Between a sideboard's shutter bay, on its left, and its drawers stands this upright, 300 a year, under 215 N from the top. Sizes run back from the case front and up from the bottom board: drawer fronts close on its 2 mm lipping at 19 mm, a 6 mm back is screwed on at 394, at heights 102, 242 and 382, the top lies at 417, and 6 × 30 dowels stand at 42, 154, 266 and 378, above and below. On the left, 6 mm slats over a 3 mm wear strip run up at 28.5, back at height 410 and down at 368 to height 62, round 44 mm bends, fed in from the rear; a 6 mm false top lies at height 365, and 5 mm shelf pins at 102 and 326, height 189.5; on the right, runners are screwed on at heights 64.5, 203 and 341.5, 50, 200 and 350 back, and 30 × 12 rails housed at 132.5, 271 and 406.5, centred 101 back.

Both faces are grooved, so the thickness follows from the web between them: 18 mm plywood with 6 mm cuts from each side keeps 6 mm. It is sawn and routed on both faces, with the edge holes drilled in a jig.

The track is 10 mm wide, 7 for the slats and 3 for the wear strip. In the bends the outer wall's radius is 1.5 mm less than a concentric one, which gives the slats' corners more room. At the foot of the rear run a branch 20 mm wide leans back at 25 degrees and leaves through the rear edge; the finished curtain of slats goes in there.

The dowel holes sit 3 mm towards the drawers, so 3 mm of wood separates them from the track. The runners' pilot holes are 12 mm deep and reach the level of the track's floor, but pass at least 10 mm beside it.

CAD program (FreeCAD, mm):

```python
"""Divider. x runs back from the case front, y up from the ground (the bottom board's upper face is at y = 328),
and z from the panel's middle towards the drawers."""

import math

import FreeCAD as App
import Part
from FreeCAD import Vector

DEPTH = 400
HEIGHT = 760
UNDERSIDE = 313
BOARD = 15  # top, bottom and shelf, teak-veneered plywood
UPRIGHT = 18  # ends and divider, the same
LIPPING = 2
FIT, PLY_FIT = 0.2, 0.5  # of a planed board in its groove, and of plywood as it is sold
BACK_T = 6
HOUSING = 6  # depth of the grooves in the uprights
FLOOR, CEILING = UNDERSIDE + BOARD, HEIGHT - BOARD
REAR = DEPTH - BACK_T
DOWEL_D, DOWEL_L = 6, 30
SHELF_PIN_D = 5  # the standard 5 mm shelf pin, and its hole
SHELF_PIN_IN = 7.5  # length in the hole
BUFFER_H = 3
DOWEL_IN_FACE, DOWEL_ROOM = 10, 1
DOWEL_EDGE_HOLE = DOWEL_L - DOWEL_IN_FACE + DOWEL_ROOM
DOWEL_Y = (42, 154, 266, 378)
DOWEL_ASIDE = HOUSING / 2  # off the upright's middle, away from the track
SCREW_L = 20
PILOT = 2.1
TIP_ROOM = 1
BACK_SCREW_Z = (430, 570, 710)
BACK_PILOT_DEEP = SCREW_L - BACK_T + TIP_ROOM
RAIL_GAP = 1
BEAD_Z = 9
BEAD_H = 22
STROKE = 330
TRACK_W, TRACK_Y, TRACK_R = 7, 28.5, 44
TRACK_Z = CEILING - 7
TRACK_REAR, TRACK_END = 368, 390
TRACK_EASE = 1.5  # the outer wall's radius is this much less, which widens the bends
ENTRY, ENTRY_W, ENTRY_L, ENTRY_ANGLE = (TRACK_REAR + 4, 412), 20, 80, 25  # below the tail's reach a branch leads out through the rear edge; the slats are fed in there
WEAR_T = 3  # a beech strip lines the inner wall, over which the shutter and its tail hang
RAIL_Z = FLOOR + RAIL_GAP
FALSE_TOP_T = 6
FALSE_TOP_Z = RAIL_Z + BEAD_Z + BEAD_H + STROKE + BUFFER_H
SHELF_Z = 515
NOTCH_DEEP = 5
PIN_Y, PIN_Z, PIN_HOLE_DEEP = (102, 326), SHELF_Z + NOTCH_DEEP - SHELF_PIN_D / 2, SHELF_PIN_IN + 2
GAP = 1.5
FRONT_T = 18
FRONT_Y = 1
FRONT_H = (CEILING - FLOOR - 4 * GAP) / 3
DRAWER_Z = [FLOOR + GAP + k * (FRONT_H + GAP) for k in range(3)]
DIVIDER_Y = FRONT_Y + FRONT_T
SIDE_H = 114
SIDE_Z = 6
DRAWER_L = 332  # inside
RUNNER_T = 9
RUNNER_Z, RUNNER_SCREWS = SIDE_Z + SIDE_H / 2, (31, 181, 331)
BUTTON_T = 10
TRAVEL = 225  # two thirds of the inside length; 146 of each side stays on its runner
STOP_W, STOP_T, STOP_LIP = 30, 12, 4.5  # the rail over each drawer, which also carries the guide of the next
STOP_Y = DIVIDER_Y + DRAWER_L - BUTTON_T - TRAVEL - STOP_W / 2
GUIDE_Z = [z - GAP for z in DRAWER_Z]
STOP_Z = [z - STOP_T / 2 for z in (*GUIDE_Z[1:], CEILING - STOP_LIP)]

X, Y, Z = Vector(1, 0, 0), Vector(0, 1, 0), Vector(0, 0, 1)


def leaning(start, length, lean):
    return start[0] + length * math.sin(math.radians(lean)), start[1] + length * math.cos(math.radians(lean))


def track_line(aside):
    """The front, top and rear of a line that lies so far outside the track's centre line."""
    return TRACK_Y - aside, TRACK_Z + aside, TRACK_REAR + aside


def track_groove(face_z):
    """The groove for the slats and their wear strip."""
    front, top, rear = track_line(TRACK_W / 2)
    r = TRACK_R + TRACK_W / 2 - TRACK_EASE
    in_front, in_top, in_rear = track_line(-TRACK_W / 2 - WEAR_T)
    in_r = TRACK_R - TRACK_W / 2 - WEAR_T
    outline = Part.Wire([
        Part.makeLine(Vector(front, FLOOR, 0), Vector(front, top - r, 0)),
        Part.makeCircle(r, Vector(front + r, top - r, 0), Z, 90, 180),
        Part.makeLine(Vector(front + r, top, 0), Vector(rear - r, top, 0)),
        Part.makeCircle(r, Vector(rear - r, top - r, 0), Z, 0, 90),
        Part.makeLine(Vector(rear, top - r, 0), Vector(rear, TRACK_END, 0)),
        Part.makeCircle((TRACK_W + WEAR_T) / 2, Vector((rear + in_rear) / 2, TRACK_END, 0), Z, 180, 360),
        Part.makeLine(Vector(in_rear, TRACK_END, 0), Vector(in_rear, in_top - in_r, 0)),
        Part.makeCircle(in_r, Vector(in_rear - in_r, in_top - in_r, 0), Z, 0, 90),
        Part.makeLine(Vector(in_rear - in_r, in_top, 0), Vector(in_front + in_r, in_top, 0)),
        Part.makeCircle(in_r, Vector(in_front + in_r, in_top - in_r, 0), Z, 90, 180),
        Part.makeLine(Vector(in_front, in_top - in_r, 0), Vector(in_front, FLOOR, 0)),
        Part.makeLine(Vector(in_front, FLOOR, 0), Vector(front, FLOOR, 0)),
    ])
    return Part.Face(outline).extrude(Z * HOUSING).translated(Z * face_z)


def slot(middle, length, width, depth, angle=0):
    """A round-ended groove, its length taken between the centres of the ends."""
    r = width / 2
    outline = Part.Wire([
        Part.makeLine(Vector(-length / 2, -r, 0), Vector(length / 2, -r, 0)),
        Part.makeCircle(r, Vector(length / 2, 0, 0), Z, -90, 90),
        Part.makeLine(Vector(length / 2, r, 0), Vector(-length / 2, r, 0)),
        Part.makeCircle(r, Vector(-length / 2, 0, 0), Z, 90, 270),
    ])
    groove = Part.Face(outline).extrude(Z * depth)
    groove.Placement = App.Placement(middle, App.Rotation(Z, angle))
    return groove


ENTRY_MIDDLE = leaning(ENTRY, ENTRY_L / 2, 180 - ENTRY_ANGLE)
FALSE_TOP_W = FALSE_TOP_T + PLY_FIT
FALSE_TOP_LEVEL = FALSE_TOP_Z + FALSE_TOP_W / 2
FALSE_TOP_L = TRACK_REAR - TRACK_Y - TRACK_W  # between the centres of the groove's round ends

RUNNER_PILOTS = [(DIVIDER_Y + y, z + RUNNER_Z) for z in DRAWER_Z for y in RUNNER_SCREWS]
RUNNER_PILOT_DEEP = SCREW_L - RUNNER_T + TIP_ROOM

# The panel
front = DIVIDER_Y + LIPPING
divider = Part.makeBox(REAR - front, CEILING - FLOOR, UPRIGHT, Vector(front, FLOOR, -UPRIGHT / 2))

# The face of the shutter's bay
shutter_face = -UPRIGHT / 2
entry = slot(Vector(*ENTRY_MIDDLE, shutter_face), ENTRY_L, ENTRY_W, HOUSING, ENTRY_ANGLE - 90)
false_top = slot(
    Vector((TRACK_Y + TRACK_REAR) / 2, FALSE_TOP_LEVEL, shutter_face), FALSE_TOP_L, FALSE_TOP_W, HOUSING
)
shelf_pins = [
    Part.makeCylinder(SHELF_PIN_D / 2, PIN_HOLE_DEEP, Vector(y, PIN_Z, shutter_face), Z) for y in PIN_Y
]
divider = divider.cut(track_groove(shutter_face)).cut(entry).cut(false_top).cut(shelf_pins)

# The face of the drawers' bay
drawer_face = UPRIGHT / 2
stops = [slot(Vector(STOP_Y, z, drawer_face), STOP_W, STOP_T + FIT, -HOUSING) for z in STOP_Z]
runner_pilots = [
    Part.makeCylinder(PILOT / 2, RUNNER_PILOT_DEEP, Vector(y, z, drawer_face), -Z) for y, z in RUNNER_PILOTS
]
divider = divider.cut(stops).cut(runner_pilots)

# The dowel holes in the upper and lower edges
upper_dowels = [
    Part.makeCylinder(DOWEL_D / 2, DOWEL_EDGE_HOLE, Vector(y, CEILING, DOWEL_ASIDE), -Y) for y in DOWEL_Y
]
lower_dowels = [
    Part.makeCylinder(DOWEL_D / 2, DOWEL_EDGE_HOLE, Vector(y, FLOOR, DOWEL_ASIDE), Y) for y in DOWEL_Y
]

# The pilot holes for the back's screws
back_pilots = [Part.makeCylinder(PILOT / 2, BACK_PILOT_DEEP, Vector(REAR, z, 0), -X) for z in BACK_SCREW_Z]

result = divider.cut(upper_dowels).cut(lower_dowels).cut(back_pilots).removeSplitter()
Part.show(result)
```
